- Dark housing for a slide-in filter cartridge; 800 a year. Two per instrument, one turned over.
- Datum: x = 0 at the wheel motor's mounting face, y back from the front, z from mid-height.
- Cartridge: x 6.3 to 31.7, z ±33.7, to y 71. A screw head on its back (y 40, z 0) reaches x 4.6 and slides out with it.
- Wheel motor: 28 square, outside, axis y 80; pilot 22, M2.5 screws at z ±16.3. Its 22 mm pinion turns inside.
- Beam: along x at y 24, z 0, 10 wide.
- Selector arm sweeps just outside x -8. Its shaft (y 45.4, z -18) ends at x -1; M2.5 screws from inside at (55.9, -5.5) and (35, -30.5).
- Lid at x 32: M3 at (56, ±38), (99, 0).
- Front, x -2: M3 thumbscrew at z 0, 4 mm key pin at z 20 or -20.
- Base plate: M3 at x 19, y 24 and 80; 83 headroom.

Motor, cartridge and beam must line up, and no light may pass except along the beam. One block of aluminium 6061-T6, milled from both sides and black anodised, does this with few joints.

The block is 40 x 104 x 82 mm, 1 mm under the headroom. The cartridge's pocket is 68 mm high, 0.3 mm clear above and below, and opens to the front and the lid side. Its corners are R7 for a 12 mm cutter.

The wall between pocket and selector is 14 mm thick. A 40 mm recess from outside sinks the wheel motor 8 mm into it and leaves 6 mm to screw against. The selector's screw heads are sunk 4 mm, so the cartridge slides over them. A groove 8 mm wide lets the cartridge's own screw head pass.

Base threads in both the top and bottom faces, and key holes at both heights, let the same part stand either way up.

CAD program (OpenSCAD, mm):

```openscad
// Filter bay.

$fn = 96;
eps = 0.01;

// directions, as turns of the z axis
X = [0, 90, 0];
Y = [-90, 0, 0];
Z = [0, 0, 0];
MINUS_X = [0, -90, 0];
MINUS_Z = [180, 0, 0];

SIDES = [-1, 1];
CLEAR = 2.9;  // clearance hole for M2.5
PORT = 8;
DOWEL = 3.98;
WHEEL_TEETH = 60;
PINION_TEETH = 20;
FILTER_R = 16;
BAY_HALF = 41;
BAY_DEPTH = 104;
BAY_WALL = [-8, 6];
BAY_OPEN = 32;
AXLE_Y = 40;
BAY_LID_SCREWS = [[56, -38], [56, 38], [99, 0]];
BAY_FEET = [[19, 24], [19, 80]];
BAY_INNER = 34;
KEY_Z = 20;
THUMB_X = -2;
SELECTOR_R = 28;
SELECTOR_SLANT = 40;
SMALL_PITCH = 23;
PILOT = 22.1;

PINION_Y = AXLE_Y + (WHEEL_TEETH + PINION_TEETH) / 2;
BEAM_Y = AXLE_Y - FILTER_R;
TO_BEAM = [0, -cos(SELECTOR_SLANT), sin(SELECTOR_SLANT)];
ACROSS = [0, sin(SELECTOR_SLANT), cos(SELECTOR_SLANT)];
SELECTOR = [BAY_WALL[0], BEAM_Y, 0] - TO_BEAM * SELECTOR_R;
DIAGONAL = SMALL_PITCH / sqrt(2);
WALL = BAY_WALL[1] - BAY_WALL[0];

selector_screws = [for (s = SIDES) SELECTOR + [WALL, 0, 0] + ACROSS * s * DIAGONAL];

// Cutters that start at the points and go depth deep along way.
module holes(points, d, depth, way = MINUS_Z) {
    for (p = points)
        translate(p) rotate(way) translate([0, 0, -eps])
            cylinder(d = d, h = depth + eps);
}

// Pilot bore and screw holes, from a motor's flange into its mount.
module motor_seat(at, spots, d, depth) {
    holes([at], PILOT, depth + eps, X);
    holes([for (p = spots) at + p], d, depth + eps, X);
}

// An upright outline in y and z, its corners rounded by r, from x0 to x1.
module panel(x0, x1, y0, y1, z0, z1, r) {
    translate([x0, 0, 0]) rotate([90, 0, 90])
        linear_extrude(x1 - x0)
            offset(r) offset(delta = -r)
                translate([y0, z0]) square([y1 - y0, z1 - z0]);
}

difference() {
    translate([BAY_WALL[0], 0, -BAY_HALF])
        cube([BAY_OPEN - BAY_WALL[0], BAY_DEPTH, 2 * BAY_HALF]);

    panel(BAY_WALL[1], BAY_OPEN + eps, -10, BAY_DEPTH - 10, -BAY_INNER, BAY_INNER, 7);
    panel(BAY_WALL[1] - 2.5, BAY_WALL[1] + eps, -10, AXLE_Y + 6, -4, 4, 3.5);  // room for the axle's screw

    holes([[BAY_WALL[0], PINION_Y, 0]], 40, -BAY_WALL[0], X);
    motor_seat([0, PINION_Y, 0], [for (s = SIDES) [0, 0, s * DIAGONAL]], CLEAR, BAY_WALL[1]);

    holes([[BAY_WALL[0], BEAM_Y, 0]], PORT + 2, WALL + eps, X);
    holes([SELECTOR], 6, 8, X);
    holes(selector_screws, CLEAR, WALL + eps, MINUS_X);
    holes(selector_screws, 5, 4, MINUS_X);

    holes([[THUMB_X, 0, 0]], 3, 9, Y);
    holes([for (s = SIDES) [THUMB_X, 0, s * KEY_Z]], DOWEL, 7, Y);  // the upper one takes the key pin

    holes([for (p = BAY_LID_SCREWS) [BAY_OPEN, p[0], p[1]]], 3, 8, MINUS_X);
    for (s = SIDES)
        holes([for (p = BAY_FEET) [p[0], p[1], s * BAY_HALF]], 3, 6, s > 0 ? MINUS_Z : Z);
}
```
